Each plug of an optical cable carries its type, serial number and approvals where a technician can read them before plugging in.

- Place: a flat nickel-plated field on the plug's lid, 29.2 x 10.7 mm, bounded by a ridge at one end and by the shell's walls along both sides.
- The field lies 0.25 mm below the top of the body, which slides into a close metal cage. Nothing may stand above that top.
- Case temperature 0 to 70 °C; handled with bare fingers, plugged and pulled many times.
- 200,000 a year.

It has to stay flat, legible and out of the cage's way. I use white self-adhesive polyester film, which keeps its size at 70 °C, cut on a steel-rule die.

At 0.1 mm thick it lies 0.15 mm below the top of the body, so the cage can't scrape it as long as it lies wholly within the field. At 28 x 10 mm, centred, it nearly fills the field for the most print, with 1.2 mm spare in length and 0.7 mm in width for placing it. The length needs its 0.6 mm at each end, because the die (about ±0.25 mm on the length) and placing in a jig (about ±0.3 mm) can together put an end some 0.4 mm out. A 29 mm film has only 0.1 mm there, so its end can run 0.3 mm onto the ridge, which is as high as the body, and stand above it, where the cage scrapes it. The width can do with less: a side 0.4 mm out overhangs the lid's edge by less than 0.1 mm, and the walls stand 0.14 mm beyond that edge, so the film stays flat. The corners are rounded to 0.5 mm, because a sharp corner is the first to lift.

The model, in CadQuery:

```python
"""Label."""

import cadquery as cq

LABEL_L = 28.0  # centred in the 29.2 field, 0.6 clear of the ridge
LABEL_W = 10.0
LABEL_T = 0.1
SOFT_CORNER = 0.5

result = (
    cq.Workplane("XY")
    .box(LABEL_L, LABEL_W, LABEL_T, centered=(True, True, False))
    .edges("|Z")
    .fillet(SOFT_CORNER)
)
```
